A single pin joins the cylinder rod of a grab to the levers of one shell and to the link that drives the other.

Along the pin, from its middle:

- the rod's eye, with an 80 mm long bush;
- two levers, 20 mm thick, centred at ±52 mm, with bushes;
- two link bars, 20 mm thick, centred at ±74 mm. The pin must neither turn in them nor work its way out.

All bores are 50 mm nominal, and the bushes need about 0.2 mm of running play. The rod thrusts with 191 kN. At worst the link bars pull back with 218 kN, and the levers take the difference. As the jaw moves, the pin passes frame parts that leave 32 mm free beyond each link bar. Grease and grit are both present. It must come out for service. Yearly need: 150.

Strength first. At the link's 218 kN, each bar bends the pin with at most 109 kN x 54 mm = 5.9 kNm. On a 49.7 mm shank that is 488 MPa, so plain structural steel is out. Tempered 42CrMo4 yields at around 650 MPa. The pin is turned, then induction hardened, ground and hard chromed against grit.

The 32 mm beyond the link settles the ends. A castle nut with its thread and split pin would need about 44 mm. Instead I turn a groove 20.4 mm wide and 40 mm in diameter just outside the link, for a two-part clamp, and leave a 6 mm collar beyond it. The pin ends 27 mm past the bar. The groove lies outside the loaded length, so it doesn't weaken the pin.

At the other end a bevelled spigot, 12 mm long, takes a welded head, whose tab can be held on the link to stop the pin turning. The shank's leading end is chamfered to find its way through five bores.

The model, in CadQuery:

```python
"""Upper pin."""

import cadquery as cq

UPPER_D = 50
PIN_PLAY = 0.3
PIN_HEAD_T = 12
SPIGOT_D = 32
SPIGOT_BEVEL = 4
CLAMP_BORE = 40
CLAMP_T = 20
CLAMP_COLLAR = 6
LINK_T = 20
LINK_Y = 74


def groove(size, face_d, at=0):
    """Section points of a groove (start, width, root diameter) in a face, in rising z."""
    start, width, root = size
    return [(face_d, at + start), (root, at + start), (root, at + start + width), (face_d, at + start + width)]


LINK_GRIP = 2 * LINK_Y + LINK_T
CLAMP_GROOVE = (LINK_GRIP + 0.3, CLAMP_T + 0.4, CLAMP_BORE)


def pin_section(d):
    """(diameter, z) from the spigot to the tip; z = 0 is under the head."""
    shank, spigot = d - PIN_PLAY, SPIGOT_D - PIN_PLAY
    points = [(spigot - 2 * SPIGOT_BEVEL, -PIN_HEAD_T), (spigot, SPIGOT_BEVEL - PIN_HEAD_T), (spigot, 0), (shank - 1, 0), (shank, 0.5)]
    end = sum(CLAMP_GROOVE[:2]) + CLAMP_COLLAR
    return points + groove(CLAMP_GROOVE, shank) + [(shank, end - 2), (shank - 4, end)]


section = pin_section(UPPER_D)
profile = [(0, section[0][1]), *section, (0, section[-1][1])]

result = (
    cq.Workplane("XZ")
    .polyline([(d / 2, z) for d, z in profile])
    .close()
    .revolve(360, (0, 0, 0), (0, 1, 0))
)
```
